- Insulating housing for a 125 V, 5 A thermostat switch, which also stops the dial. Datum: dial axis and this part's rear face.
- Cover behind: four 2.9 screws at (±14, ±13.5), entering 8.2.
- Bracket: legs 37 apart inside; film in front at height 16.
- Switch lever: 14 wide root, front face at 9.8, two 2.2 screws at (±4.6, -31.5).
- Terminals: 6.3 wide, leaving along ±x at y = -25, front face at 4.2, one 2.2 screw each at x = ±10; 80 N push.
- M3 gap screw at (0, -30.3), adjusted from the front.
- Dial finger: 5 wide, radius 15.4, heights 12.3 to 15. It stops at 97 and 37 degrees with 1.5 N m, sweeping the long way round.
- Catch tooth, upright on the finger's washer: radius 9.3, up to height 17.8. It sweeps past the inner end of the dial's stop.
- Spring tail: 11.6 wide about x = -2.2, y from 11.3 to 15.6.
- Catch spring: 1.3 wire, 32.3 long overall, at x = -11.5, under the film.
- Panel screw tips at (0, ±22.25), to height 13.5.
- 80 C; 100,000 a year.

Phenolic insulates and stays stiff at 80 C, and it is compression moulded. For a straight pull the body is a cup, open to the rear, with 2 mm walls and 1 degree of draft. Lever and terminals are screwed up into it, onto pads and posts at their own heights.

It is 36.4 mm wide, 0.3 mm clear of each leg, and narrows to 25 mm at the terminals, so the tabs stand free outside it.

The 4 mm roof spans the finger's heights. Its opening leaves a block between 37 and 97 degrees, from radius 9.7 to 15.9, against which the finger lies flat. On the 97 degree side the room for the spring's tail cuts the block's face off at radius 11.4, so the finger has 1.7 mm of it there. At the block's inner end 1.5 N m makes about 160 N, so the block stands on a thick pad that joins one of the four 6.4 mm screw pillars.

The roof also has a bed 1.4 mm deep for the catch spring, and 2.5 mm deep pockets for the panel screws' tips. The gap screw's hole is drilled and tapped after moulding.

CAD program (FreeCAD, mm):

```python
"""Switch body. A cup, open downward; the lever and the terminals are screwed up into it."""

import FreeCAD as App
import Part
from FreeCAD import Vector
from math import atan2, cos, degrees, radians, sin, sqrt, tan

cover_z = 25
play = 0.3  # beside folded or moulded faces
face_z = 46
bracket_t = 1
bracket_w = 39
step_h = 3
mount_span = 44.5
screw_room_d, screw_room_h = 4.5, 2.5  # in film and roof, for the panel screws' tips
sheet_t = 0.5
dial_turn = 300
washer_t = 1.5
set_d = 3
washer_d, finger_w, finger_l, off_angle = 13, 5, 15.4, 97
tooth_bend = 1.2
tooth_r = washer_d / 2 + tooth_bend + washer_t
detent_d = 1.3
detent_x = -11.5
detent_span = 31
detent_leg = 3.6
bed_h = detent_d + 0.1
body_front, body_rear, nose_w, nose_y, wall, roof_t, draft, pillar_d = -18, 22, 25, -37, 2, 4, 1, 6.4
stop_play = 0.5  # round finger, tooth and tail; the stop stands on a screwed pillar, and has 22 MPa at 1.5 N m
clamp_x, clamp_y, terminal_screw_x, root_screw_x, root_screw_y, gap_screw_y, pad_y = 14, -13.5, 10, 4.6, -31.5, -30.3, -28.2
body_z, body_top = cover_z + sheet_t, face_z - step_h - bracket_t - sheet_t
body_w, body_h = bracket_w - 2 * (bracket_t + play), body_top - body_z
stop_angle = (360 - dial_turn) / 2  # each face of the stop, from its middle
lever_z = 36.5
lever_w = 14
crank_h = 1.2
blade_z = 32.3
blade_t = 0.25
tail_x = -2.2
tail_w = 11.6
tail_swing = 4.1
tail_y = (finger_l - finger_w / 2) * sin(radians(off_angle)) + (finger_w + blade_t) / 2
bridge_t = 0.6
contact_y = -25
contact_gap = 0.6
contact_h = 0.7
terminal_w = 6.3
terminal_t = 0.8
bridge_z = blade_z - bridge_t
terminal_z = bridge_z - contact_gap - 2 * contact_h - terminal_t
post_z = terminal_z + terminal_t - body_z

up = Vector(0, 0, 1)


def both_sides(half):
    return [(-x, y) for x, y in reversed(half)] + half


clamps = both_sides([(clamp_x, clamp_y), (clamp_x, -clamp_y)])


def polar(r, angle):
    return Vector(r * cos(radians(angle)), r * sin(radians(angle)), 0)


def rectangle(x0, x1, y0, y1):
    return [(x0, y0), (x1, y0), (x1, y1), (x0, y1)]


def rounded(points, r, offset):
    """A counterclockwise, right-angled outline with corners of radius r, then moved outward by offset."""
    corners = [Vector(x, y, 0) for x, y in points]
    arcs = []
    for i, corner in enumerate(corners):
        a = (corner - corners[i - 1]).normalize()
        b = (corners[(i + 1) % len(corners)] - corner).normalize()
        centre = corner + (b - a) * r
        swing = offset + (r if a.cross(b).z > 0 else -r)
        out_a, out_b = Vector(a.y, -a.x, 0), Vector(b.y, -b.x, 0)
        middle = (out_a + out_b).normalize()
        arcs.append((centre + out_a * swing, centre + middle * swing, centre + out_b * swing))
    edges = []
    for i, arc in enumerate(arcs):
        edges.append(Part.Arc(*arc).toShape())
        edges.append(Part.LineSegment(arc[2], arcs[(i + 1) % len(arcs)][0]).toShape())
    return Part.Wire(edges)


def drafted(section, z, height, taper):
    """A solid from z over height, narrowing by taper; section(offset) gives its outline."""
    start = section(0)
    end = section(-abs(height) * tan(radians(taper)))
    start.translate(Vector(0, 0, z))
    end.translate(Vector(0, 0, z + height))
    return Part.makeLoft([start, end], True, True)


def prism(points, direction):
    return Part.Face(Part.makePolygon(points + points[:1])).extrude(direction)


def tail_room(offset):
    """Where the snap spring's tail stands when the finger has left it."""
    half = tail_w / 2 + stop_play
    return rounded(rectangle(tail_x - half, tail_x + half, tail_y - tail_swing, tail_y + 1), 0.8, offset)


def body_outline(inset):
    nose_x, side_x = nose_w / 2 - inset, body_w / 2 - inset
    front = body_front + inset
    points = both_sides([(nose_x, nose_y + inset), (nose_x, front), (side_x, front), (side_x, body_rear - inset)])
    return lambda offset: rounded(points, 1.2, offset)


def terminal_slots():
    """They keep the terminals from turning."""
    half = terminal_w / 2 + 0.2
    top = half - post_z * tan(radians(draft))
    x = -body_w / 2
    return prism(
        [
            Vector(x, contact_y - half, 0),
            Vector(x, contact_y + half, 0),
            Vector(x, contact_y + top, post_z),
            Vector(x, contact_y - top, post_z),
        ],
        Vector(body_w, 0, 0),
    )


def finger_room(offset):
    """The finger's sweep. It leaves the stop, on which the finger lies flat at each end."""
    far_angle = off_angle - 2 * stop_angle
    side = finger_w / 2 + offset
    reach = finger_l + stop_play + offset
    r = finger_w / 2 + stop_play / 2 + offset
    centre = polar(sqrt((reach - r) ** 2 - (side - r) ** 2), far_angle) + polar(side - r, far_angle + 90)
    centre_angle = degrees(atan2(centre.y, centre.x))

    # this end opens into the tail's room
    inner = polar(finger_l - finger_w / 2, off_angle)
    edge = inner + polar(side, off_angle - 90)
    outer = polar(reach, off_angle)

    apex = polar(side / sin(radians(stop_angle)), off_angle - stop_angle)
    round_start = centre + polar(r, far_angle + 90)
    round_middle = centre + polar(r, (far_angle + 90 + centre_angle) / 2)
    round_end = polar(reach, centre_angle)
    return Part.Wire(
        [
            Part.LineSegment(inner, edge).toShape(),
            Part.LineSegment(edge, apex).toShape(),
            Part.LineSegment(apex, round_start).toShape(),
            Part.Arc(round_start, round_middle, round_end).toShape(),
            Part.Arc(round_end, polar(reach, (centre_angle + off_angle) / 2 + 180), outer).toShape(),
            Part.LineSegment(outer, inner).toShape(),
        ]
    )


def washer_room(z, height):
    """The opening in the roof, for finger, tooth and tail."""
    r = tooth_r + stop_play
    flare = abs(height) * tan(radians(draft / 2))
    direction = up if height > 0 else -up
    return [
        drafted(finger_room, z, height, -draft / 2),
        Part.makeCone(r, r + flare, abs(height), Vector(0, 0, z), direction),
        drafted(tail_room, z, height, -draft / 2),
    ]


def screw_holes(points, z, r0, r1, depth):
    """Drafted holes, upward from z."""
    return [Part.makeCone(r0, r1, depth, Vector(x, y, z)) for x, y in points]


def pillar(x, y, z, height):
    r = pillar_d / 2
    return Part.makeCone(r, r + height * tan(radians(draft)), height, Vector(x, y, z))


def roof_pad(x0, x1, y0, y1, z, height):
    """A rectangular pad that widens upward, with conical corners."""
    flare = height * tan(radians(draft))
    top = z + height
    across = prism(
        [Vector(x0, y0, z), Vector(x1, y0, z), Vector(x1 + flare, y0, top), Vector(x0 - flare, y0, top)],
        Vector(0, y1 - y0, 0),
    )
    along = prism(
        [Vector(x0, y0, z), Vector(x0, y1, z), Vector(x0, y1 + flare, top), Vector(x0, y0 - flare, top)],
        Vector(x1 - x0, 0, 0),
    )
    corners = []
    for x, y, turn in ((x1, y1, 0), (x0, y1, 90), (x0, y0, 180), (x1, y0, 270)):
        corner = Part.makeCone(0, flare, height, Vector(x, y, z), up, 90)
        corner.rotate(Vector(x, y, z), up, turn)
        corners.append(corner)
    return across.fuse([along] + corners).removeSplitter()


tapped = True

roof, pad = body_h - roof_t, lever_z - crank_h - body_z
body = drafted(body_outline(0), 0, body_h, draft)
body = body.cut(drafted(body_outline(wall), 0, roof, draft))

# pads for the lever's root and under the stop
body = body.fuse(roof_pad(-lever_w / 2, lever_w / 2, nose_y + wall, pad_y, pad, roof - pad))
body = body.fuse(roof_pad(0, body_w / 2 - wall, finger_w, body_rear - wall, pad, roof - pad))
body = body.fuse(pillar(0, gap_screw_y, pad, roof - pad))

# posts for the terminals
for x, y in both_sides([(terminal_screw_x - 0.5, contact_y)]):
    post = rectangle(x - 2, x + 2, y - 2.5, y + 2.5)
    body = body.fuse(drafted(lambda offset: rounded(post, 1, offset), post_z, roof - post_z, -draft))
body = body.cut(terminal_slots())

body = body.fuse([pillar(x, y, 0, roof) for x, y in clamps]).removeSplitter()
body = body.cut(screw_holes(clamps, 0, 1.3, 1.2, 10))
for x, y, z in ((terminal_screw_x, contact_y, post_z), (root_screw_x, root_screw_y, pad)):
    body = body.cut(screw_holes(both_sides([(x, y)]), z, 1, 0.92, body_h - pad))

for height in (roof_t, -roof_t):
    for room in washer_room(roof, height):
        body = body.cut(room)

# bed of the detent spring
bed_w = detent_span + detent_d + 2 * play
bed = Part.makeBox(
    detent_leg + bed_h - detent_d / 2,
    bed_w,
    bed_h,
    Vector(detent_x - detent_leg, -bed_w / 2, body_h - bed_h),
)
bed = bed.makeFillet(play, [e for e in bed.Edges if abs(e.tangentAt(e.FirstParameter).z) > 0.9])
body = body.cut(bed)

for y in (-mount_span / 2, mount_span / 2):
    body = body.cut(Part.makeCylinder(screw_room_d / 2, screw_room_h, Vector(0, y, body_h - screw_room_h)))
if tapped:
    body = body.cut(Part.makeCylinder(set_d / 2, body_h, Vector(0, gap_screw_y, 0)))

result = body.removeSplitter()
Part.show(result)
```
